The first reduction in a small battery toy turns the drive through a right angle. Design the gear that does it and passes the motion on.

Datum: the motor's axis, which crosses this gear's pin at right angles. x runs along the pin.
- Pin: 2 mm steel, fixed. Bosses limit the gear at x −6.05 and x 10.
- Input: acetal pinion, 8 teeth, module 0.5, 20°, tip radius 2.64 mm. It covers 4.5 to 9.5 mm from the pin's axis, at 8,000 rpm and 0.8 mN m.
- The gear must turn at a third of that speed.
- Output: an acetal wheel, 29 teeth, module 0.5, 20°, profile shift −0.35, 9.5 mm from the pin, at x 6.6–8.6. It must turn 3.2 times slower again.
- At x below −2 a fixed boss of 4 mm stands 9.5 mm from the pin.
- Runs greased, indoors. 100,000 a year.

Three to one from 8 teeth means 24, set on the face of a disc, and 3.2 to one into 29 means a pinion of 9. I mould both as one nylon piece, which runs well against the acetal gears on either side.

The face teeth lie between radii of 5.8 and 7 mm, round the 6 mm at which 24 teeth of module 0.5 match the pinion. They are 1 mm high, from x −2.8 to −1.8, which leaves 0.16 mm under the pinion's tips. Toward the rim the teeth move faster than the pinion's flank, so their flanks lean more there: 1.4 mm at the root and 0.2 at the tip, against 0.9 and 0.3 at the inner end.

The disc is 14.2 mm across and clears the fixed boss by 0.4 mm. A 6.4 mm hub joins it to the pinion, which covers x 5.4–9.6, wider than its wheel. The 2.1 mm bore runs the full 15.6 mm and keeps the disc square.

The part in CadQuery (millimetres):

```python
"""Crown gear. Its z is the brief's x: along the pin, from the motor's axis. The flanks lean more toward the rim, where they outrun the motor's pinion."""

import math
import cadquery as cq

DRAFT = 1
MODULE, PRESSURE, BACKLASH, SHIFT = 0.5, 20, 0.05, 0.35
CROWN_TEETH = 24
PINION_TEETH = 9
GEAR_BORE = 2.1


def toward(start, distance, angle):
    return start[0] + distance * math.cos(math.radians(angle)), start[1] + distance * math.sin(math.radians(angle))


CROWN_X = (-6, 9.6)
CROWN_BACK = -4.4
CROWN_TOOTH_X, CROWN_FACE = (-2.8, -1.8), 1.2  # root and tip; the teeth's length along the radius
CROWN_TOOTH = (0.9, 0.3), (1.4, 0.2)  # thickness at root and tip: of the inner end, of the outer end
PINION_START = 5.4


def involute(plane, count, shift, addendum=0.95):
    """The outline of a spur gear on the workplane, with a tooth on its x axis."""
    pitch, lean = MODULE * count / 2, math.radians(PRESSURE)
    base, root, tip = pitch * math.cos(lean), pitch - MODULE * (addendum + 0.3 - shift), pitch + MODULE * (addendum + shift)

    def half(radius):
        slope = math.acos(min(base / radius, 1))
        at_pitch = (math.pi / 2 + 2 * shift * math.tan(lean)) / count - BACKLASH / (2 * pitch)
        return math.degrees(at_pitch + math.tan(lean) - lean - math.tan(slope) + slope)

    def at(radius, way, tooth):
        return toward((0, 0), radius, 360 * tooth / count + way * half(radius))

    middle = (base + tip) / 2
    gear = plane.moveTo(*at(root, -1, 0))
    for k in range(count):
        if k:
            gear = gear.lineTo(*at(root, -1, k))
        gear = (
            gear.lineTo(*at(base, -1, k))
            .threePointArc(at(middle, -1, k), at(tip, -1, k))
            .lineTo(*at(tip, 1, k))
            .threePointArc(at(middle, 1, k), at(base, 1, k))
            .lineTo(*at(root, 1, k))
        )
    return gear.close()


rim, (root, tip) = MODULE * CROWN_TEETH / 2 + 1, CROWN_TOOTH_X
stem_slope, hub_slope = math.tan(math.radians(DRAFT)), math.tan(math.radians(0.5))

body = (
    cq.Workplane("XZ")
    .polyline([
        (0, CROWN_X[0]),
        (4.4 / 2 - (root - CROWN_X[0]) * stem_slope, CROWN_X[0]),
        (4.4 / 2 - (root - CROWN_BACK) * stem_slope, CROWN_BACK),
        (rim + 0.1, CROWN_BACK),
        (rim + 0.1, root),
        (6.4 / 2 + (PINION_START - root) * hub_slope, root),
        (6.4 / 2, PINION_START),
        (0, PINION_START),
    ])
    .close()
    .revolve(360, (0, 0), (0, 1))
)

pinion = involute(cq.Workplane("XY", origin=(0, 0, PINION_START)), PINION_TEETH, SHIFT, 0.9).extrude(CROWN_X[1] - PINION_START)

ends = [
    cq.Wire.makePolygon(
        [cq.Vector(radius, -foot / 2, root), cq.Vector(radius, foot / 2, root), cq.Vector(radius, land / 2, tip), cq.Vector(radius, -land / 2, tip)],
        close=True,
    )
    for radius, (foot, land) in zip((rim - CROWN_FACE, rim), CROWN_TOOTH)
]
tooth = cq.Solid.makeLoft(ends, True)
teeth = cq.Workplane("XY").polarArray(0, 0, 360, CROWN_TEETH).eachpoint(lambda loc: tooth.moved(loc))

bore = cq.Workplane("XY", origin=(0, 0, CROWN_X[0])).circle(GEAR_BORE / 2).extrude(CROWN_X[1] - CROWN_X[0])

result = body.union(pinion).union(teeth).cut(bore)
```
